At the far end of each leak sensing cable, this housing carries four pin contacts and receives the next section's plug, whose ring pulls on it with up to 320 N. All depths run from its mouth: the plug's nose, 12.6 mm at the root, enters 14.1 mm, with keyways at 90°, 190° and 350°, 2.7, 1.7 and 1.7 mm wide and 1.25 mm deep; the ring, 19.6 mm in bore, reaches 10.3 mm, its two 50° lugs, 16.2 mm across and 1.33 mm wide at the tips with 20° flanks, seating at 7.8 mm on a 6.35 mm lead. The contacts, on a 6.4 mm circle from 45°, have pins whose tips stand at 6.3 mm, tubes 2.63 mm across corners starting at 14.3 mm, lances opening to 3.4 mm at 21.8 mm, 3.25 mm ears at 27.9 mm and ends at 33.6 mm; a clamp shell threaded 5/8-24 UNEF, 10.4 mm deep, closes the rear, a 48 × 11.6 mm label needs a place, and 20,000 V-0 housings are needed yearly.

Two external threads, a keyed bore and four latching cavities suit one injection moulding in PA6-GF30 V-0. Split halves form the outside, and a core draws from each end. A plain coupling thread would trap those halves: within 26° of the parting line, its flanks would stand up to 0.17 mm in the way of the draw. The trapped flanks therefore run along the draw there, which widens the grooves by up to 0.2 mm. With the parting line at 0° and 180°, the widening ends 31° from it and the seated lugs begin at 34°, so they keep their full bearing.

- **Bore:** 12.8 mm at the mouth and 14.3 mm deep. The nose stays 0.2 mm off its floor, so the mouth takes the clamping load.
- **Keys:** they start 0.8 mm inside the mouth, well ahead of the contacts, and stop a misturned nose early.
- **Coupling thread:** 17.45 mm across and 10.7 mm long, with two starts for the two lugs. A bump in each groove stands 0.12 mm into the lugs' path; its far ramp presses them toward home.
- **Cavities:** a 2.68 mm guide gives the lances a shoulder all round, and a cone behind it stops the ears.
- **Body:** 18.2 mm across and 12.4 mm long, which takes the label.

Blind cores between the cavities thin the body, but thick places remain and may sink.

The model, in CadQuery:

```python
"""Receptacle housing. z = 0 is the shoulder that the clamp shell tightens on; the mouth is at z = 25.5 and faces +z."""

import math
import cadquery as cq

DRAFT = 0.6
SLOPE = math.tan(math.radians(DRAFT))
REAR_D, REAR_PITCH, REAR_PITCH_D, REAR_ROOT, REAR_PLAY = 15.875, 25.4 / 24, 15.19, 14.4, 0.08  # 5/8-24 UNEF; drawn in full, as the moulds form it
REAR_RELIEF = 2
REAR_L = 8.7
NOSE_D = 12.6
NOSE_END = 19
NOSE_PLAY = 0.1
PLAY = 0.2
COLLAR_TO = 4.9
KEYS = ((90, 2.4), (190, 1.4), (350, 1.4))
KEY_H = 1.1
CONTACT_R, CAVITY_D, GUIDE_D = 3.2, 3.4, 2.68  # round cavities, narrowed to a guide that the split tubes can yield to; a tube of 3.2 x 2.65 frees a contact from the front
CORING_FROM, CORING_TO, CORING_W, CORING_R, CORING_FLOOR = 4.6, 5.6, 1.8, 0.6, 1.5
THREAD_D, THREAD_ROOT, THREAD_L, LEAD, GROOVE_W, FLANK = 17.45, 15.7, 10.7, 6.35, 1.35, 20  # two starts, right hand; the root centres the ring's lugs
BODY_D, BODY_L, FLANGE_D, FLANGE_T, FLAT_ANGLE = 18.2, 12.4, 21.8, 2.4, 205
MOUTH = BODY_L + FLANGE_T + THREAD_L
FLOOR = MOUTH - (NOSE_END - COLLAR_TO) - PLAY
LUG_D, LUG_Z, LUG_ARC, LUG_PLAY = 16.2, 12.5, 50, 0.1
DETENT, DETENT_R, DETENT_PAST = 0.12, 3, 6  # screwed home, each lug's tail stands this many degrees past the crest, still on the ramp
DRAW_PLAY = 0.02  # by which the reliefs for the mould's draw pass the groove's flanks and root
BOX = 2.3
SLIT = 0.2
BAND = 1.3
ROOT = 0.5
LANCE_L = 5.7
GUIDE_L = 5.6
LANCE_END = -BAND - ROOT - LANCE_L
TUBE_END = LANCE_END - SLIT - GUIDE_L
EARS_Z = TUBE_END - 0.3
END_PLAY = 0.2  # before and behind each contact, so that its lances always click
PIN_Z = FLOOR


def revolved(corners):
    """A solid about z from (r, z) corners."""
    return cq.Workplane("XZ").polyline(corners).close().revolve(360, (0, 0, 0), (0, 1, 0))


def turned(shape, angle):
    """A shape turned about z."""
    return shape.rotate((0, 0, 0), (0, 0, 1), angle)


def drafted_bar(length, width, radius, z0, z1):
    """A bar with round corners along z, which narrows by the draft from z0 to z1."""
    sections = [
        cq.Workplane("XY", origin=(0, 0, z))
        .rect(length - 2 * radius, width - 2 * radius)
        .offset2D(radius - (z - z0) * SLOPE)
        .val()
        for z in (z0, z1)
    ]
    return cq.Workplane(obj=cq.Solid.makeLoft(sections))


def helical(lead, z, *sides):
    """One turn of a thread's form between two (radius, half width) sides, rising from height z on +x."""
    (r0, w0), (r1, w1) = sides
    path = cq.Wire.makeHelix(lead, lead, r0, center=cq.Vector(0, 0, z))
    return (
        cq.Workplane("XZ")
        .polyline([(r0, z - w0), (r1, z - w1), (r1, z + w1), (r0, z + w0)])
        .close()
        .sweep(path, isFrenet=True)
    )


def thread_form(r0, r1, z):
    """The coupling thread's groove between two radii."""
    return helical(LEAD, z, *[(r, GROOVE_W / 2 + (r - THREAD_ROOT / 2) * math.tan(math.radians(FLANK))) for r in (r0, r1)])


def draw_relief(z):
    """Opens a groove along y, the draw of the mould's halves, where it crosses the parting line on +x at height z."""
    root, inner, outer = THREAD_ROOT / 2, THREAD_ROOT / 2 - 0.1, THREAD_D / 2 + 0.2
    w0, w1 = (GROOVE_W / 2 + DRAW_PLAY + (r - root) * math.tan(math.radians(FLANK)) for r in (inner, outer))
    relief = (
        cq.Workplane("XZ")
        .polyline([(root - 1, z), (inner, z - w0), (outer, z - w1), (outer, z + w1), (inner, z + w0)])
        .close()
        .extrude(6, both=True)
    )
    return relief.cut(cq.Workplane("XY").circle(root - DRAW_PLAY).extrude(MOUTH + LEAD))


def rear_groove():
    """One turn of the rear thread's groove."""
    radii = (REAR_ROOT / 2 + 0.1, REAR_D / 2 + 0.03)
    sides = [(r, (REAR_PITCH + REAR_PLAY) / 4 + (r - REAR_PITCH_D / 2) * math.tan(math.radians(30))) for r in radii]
    return helical(REAR_PITCH, -REAR_L - 0.2, *sides)


def contact_cavity(z, face):
    """A round cavity for a contact at z. The lances latch before the guide at any roll, and the ears stop on the cone behind it."""
    r, guide, shoulder = CAVITY_D / 2, GUIDE_D / 2, z + LANCE_END - END_PLAY
    cone = z + EARS_Z + END_PLAY + math.hypot(BOX / 2, BOX / 2) - guide
    front, rear = (r + depth * SLOPE for depth in (face - shoulder, cone + REAR_L))
    cavity = revolved([(0, -REAR_L), (rear, -REAR_L), (r, cone - (r - guide)), (guide, cone), (guide, shoulder), (r, shoulder), (front, face), (0, face)])
    return cavity.translate((CONTACT_R, 0, 0))


def coring(to):
    """A blind three-cornered hole from the rear, between the cavities, which keeps the walls even."""
    sections = [
        cq.Workplane("XY", origin=(0, 0, z))
        .polyline([(CORING_FROM, 0), (CORING_TO, -CORING_W / 2), (CORING_TO, CORING_W / 2)])
        .close()
        .offset2D(CORING_R - (z + REAR_L) * SLOPE)
        .val()
        for z in (-REAR_L, to - CORING_FLOOR)
    ]
    return cq.Workplane(obj=cq.Solid.makeLoft(sections))


def rear_end():
    """Corners of a housing's rear face, thread and relief, up to the shoulder that the shell tightens on."""
    root, crest = REAR_ROOT / 2, (REAR_D - REAR_PLAY) / 2
    return [(0, -REAR_L), (root, -REAR_L), (crest, 0.5 - REAR_L), (crest, -REAR_RELIEF), (root, 0.5 - REAR_RELIEF), (root, 0)]


flange, bore = BODY_L + FLANGE_T, NOSE_D / 2 + NOSE_PLAY
home = MOUTH - (LUG_Z + PLAY - COLLAR_TO) - LUG_PLAY  # the groove's height under a lug, with all play taken up
detent_z = home + LEAD * (LUG_ARC / 2 + DETENT_PAST) / 360

receptacle = revolved([
    *rear_end(), (BODY_D / 2, 0), (BODY_D / 2, BODY_L), (FLANGE_D / 2, BODY_L), (FLANGE_D / 2, flange),
    (THREAD_D / 2, flange), (THREAD_D / 2, MOUTH - 0.4), (THREAD_D / 2 - 0.4, MOUTH), (bore + 0.4, MOUTH), (bore, MOUTH - 0.4),
    (bore - (MOUTH - FLOOR) * SLOPE, FLOOR), (0, FLOOR),
])
receptacle = receptacle.edges(cq.selectors.RadiusNthSelector(-1)).fillet(0.3)  # the flange's rims

turn = thread_form(THREAD_ROOT / 2, THREAD_D / 2 + 0.2, detent_z - LEAD / 4)
for start in (0, 180):
    for k in range(2):
        receptacle = receptacle.cut(turned(turn, start).translate((0, 0, k * LEAD)))

# the mould parts at 0 and 180 degrees, where a groove crosses every half lead; the lowest reliefs also let the grooves run out
for k in range(4):
    relief = draw_relief(detent_z - LEAD / 4 + k * LEAD / 2)
    for side in (0, 180):
        receptacle = receptacle.cut(turned(relief, side))

# detents, whose far ramps press the lugs on toward home
detent_plane = cq.Workplane("XY", origin=(0, 0, detent_z))
detent_r = LUG_D / 2 + DETENT - DETENT_R
detents = (
    detent_plane.pushPoints([(0, detent_r), (0, -detent_r)])
    .circle(DETENT_R)
    .extrude(GROOVE_W, both=True)
    .cut(cq.Workplane("XY", origin=(0, 0, detent_z)).circle(bore + 0.5).extrude(GROOVE_W, both=True))
)
receptacle = receptacle.union(detents)

# small flat on the flange
flat = cq.Workplane("XY").box(0.8, 8, FLANGE_T).translate((FLANGE_D / 2, 0, BODY_L + FLANGE_T / 2))
receptacle = receptacle.cut(turned(flat, FLAT_ANGLE))

# polarising keys, which narrow toward the mouth
for angle, width in KEYS:
    key = drafted_bar(2 * KEY_H, width, 0.3, FLOOR, MOUTH - 0.8).translate((NOSE_D / 2, 0, 0))
    receptacle = receptacle.union(turned(key, angle))

cavity = contact_cavity(PIN_Z, FLOOR)
for k in range(4):
    receptacle = receptacle.cut(turned(cavity, 45 + 90 * k))

core = coring(FLOOR)
for k in range(4):
    receptacle = receptacle.cut(turned(core, 90 * k))

groove = rear_groove()
for k in range(7):
    receptacle = receptacle.cut(groove.translate((0, 0, k * REAR_PITCH)))

result = receptacle
```
